- Lifts a 57 g camera drone together with three others; this one turns anticlockwise seen from above.
- Datum: underside of the hub, on the shaft's axis.
- Shaft: 1.5 mm below the datum, a cone to 1 mm over the first 0.25 mm, then 1 mm up to 3.1 mm.
- Duct: radius 18.5 mm up to a height of 1.2 mm, then it opens to 19.8 mm at the craft's top, 3.4 mm up. Nothing may stand above that.
- Below: a gear tower of 2.2 mm radius, top at −0.6 mm, that widens to 4.2 mm at −4; a motor housing with its top at −1.65 mm.
- Thrust 0.14 N at 28,100 rpm in hover, 0.2 N at 33,700.
- Owners replace it with a hand tool and must not confuse it with the clockwise one.
- The drone hits walls and floors.
- 60,000 a year.

Blades that strike the duct should bend and spring back, so I mould them in PA6. The radius is 17.7 mm, which leaves 0.8 mm to the duct for play, shrinkage and a bent blade. At 33,700 rpm the tips move at 62 m/s. The pull in an even blade is about 1,130 x 62²/2 = 2.2 MPa, so strength leaves room to choose the shape for air and mould.

Three broad blades use the little height there is. At 12 mm radius the chord is about 7 mm at 27 degrees. The trailing edges dip to about 1 mm below the datum and pass the motor housing with 0.65 mm to spare. Edges keep a land of 0.55 mm, which fills and doesn't cut.

The hub is 4.2 mm across and as high as the tip, 3.1 mm. Its 0.95 mm bore presses on, and a conical mouth stops on the shaft's cone. A single sunk dot on one blade marks the hand.

CAD program (CadQuery, mm):

```python
"""Propeller anticlockwise."""

import cadquery as cq

HEIGHT = 13
SHAFT_D = 1.5
TIP_D = 1
TIP_GRIP = 0.05
PROP_R = 17.7
PROP_HUB_D = 4.2
PROP_HUB_H = 3.1
BLADES = 3
BLADE_LAND, CAMBER = 0.55, 0.04
BLADE = [  # radius, leading edge (y, z), trailing edge (y, z), thickness
    (1, (1, 2.4), (-1, 0.7), 1),
    (3, (1.6, 2.6), (-2.2, 0.1), 1),
    (5.5, (2.2, 2.6), (-3.5, -0.5), 0.9),
    (8.5, (2.5, 2.6), (-3.9, -0.7), 0.85),
    (12, (2.4, 2.5), (-3.8, -0.65), 0.85),
    (15, (1.9, 2.3), (-3.6, -0.55), 0.8),
    (18, (0.7, 1.6), (-3.3, -0.4), 0.8),
]
HUB_DISH_D, HUB_DISH_H = 2.4, 0.2
DOTS = {1: 1, -1: 2}  # 1 is anticlockwise, -1 clockwise: so many dots mark one blade, and the craft's underside beside the duct where the propeller belongs
DOT_R = 1.2
DOT_DEPTH = 0.15
DOT_PITCH = 1.6
BLADE_DOT_AT = (6, -0.9, 1.65)
BLADE_DOT_TILT = 28


def dots(count):
    """Balls in a row along x, each sunk a little below z = 0."""
    return (
        cq.Workplane("XZ", origin=(0, 0, DOT_R - DOT_DEPTH))
        .rarray(DOT_PITCH, 1, count, 1)
        .sphere(DOT_R)
    )


def blade_section(radius, lead, trail, thick):
    """A cambered aerofoil with a small land at each edge."""
    lead, trail = cq.Vector(*lead), cq.Vector(*trail)
    chord = lead - trail
    normal, middle, land = cq.Vector(-chord.y, chord.x).normalized(), (lead + trail) * 0.5, cq.Vector(0, BLADE_LAND / 2)
    bulge = (thick - BLADE_LAND) / 2
    return (
        cq.Workplane("YZ", origin=(radius, 0, 0))
        .moveTo(lead.x, lead.y + BLADE_LAND / 2)
        .threePointArc(middle + land + normal * (CAMBER * chord.Length + bulge), trail + land)
        .lineTo(trail.x, trail.y - BLADE_LAND / 2)
        .threePointArc(middle - land + normal * (CAMBER * chord.Length - bulge), lead - land)
        .close()
        .val()
    )


dot_count = DOTS[1]

tip_cylinder = (
    cq.Workplane("XY")
    .circle(PROP_R)
    .extrude(HEIGHT / 2, both=True)
    .rotate((0, 0, 0), (0, 0, 1), 180)
)
blade = cq.Workplane(obj=cq.Solid.makeLoft([blade_section(*row) for row in BLADE])).intersect(tip_cylinder)

prop = (
    cq.Workplane("XY")
    .circle(PROP_HUB_D / 2)
    .extrude(PROP_HUB_H)
    .rotate((0, 0, 0), (0, 0, 1), 60)
    .faces(">Z")
    .edges()
    .fillet(0.15)
)
for i in range(BLADES):
    prop = prop.union(blade.rotate((0, 0, 0), (0, 0, 1), i * 360 / BLADES))

# shaft bore, with its lead-in below and the hub's dish above
bore = TIP_D - TIP_GRIP
bore_cutter = (
    cq.Workplane("XZ")
    .polyline([
        (0, 0),
        (SHAFT_D / 2, 0),
        (bore / 2, (SHAFT_D - bore) / 2),
        (bore / 2, PROP_HUB_H - HUB_DISH_H),
        (HUB_DISH_D / 2 - HUB_DISH_H, PROP_HUB_H - HUB_DISH_H),
        (HUB_DISH_D / 2, PROP_HUB_H),
        (0, PROP_HUB_H),
    ])
    .close()
    .revolve(360, (0, 0, 0), (0, 1, 0))
)
blade_dots = (
    dots(dot_count)
    .rotate((0, 0, 0), (1, 0, 0), BLADE_DOT_TILT)
    .translate(BLADE_DOT_AT)
    .rotate((0, 0, 0), (0, 0, 1), 360 / BLADES)
)

result = prop.cut(bore_cutter).cut(blade_dots)
```
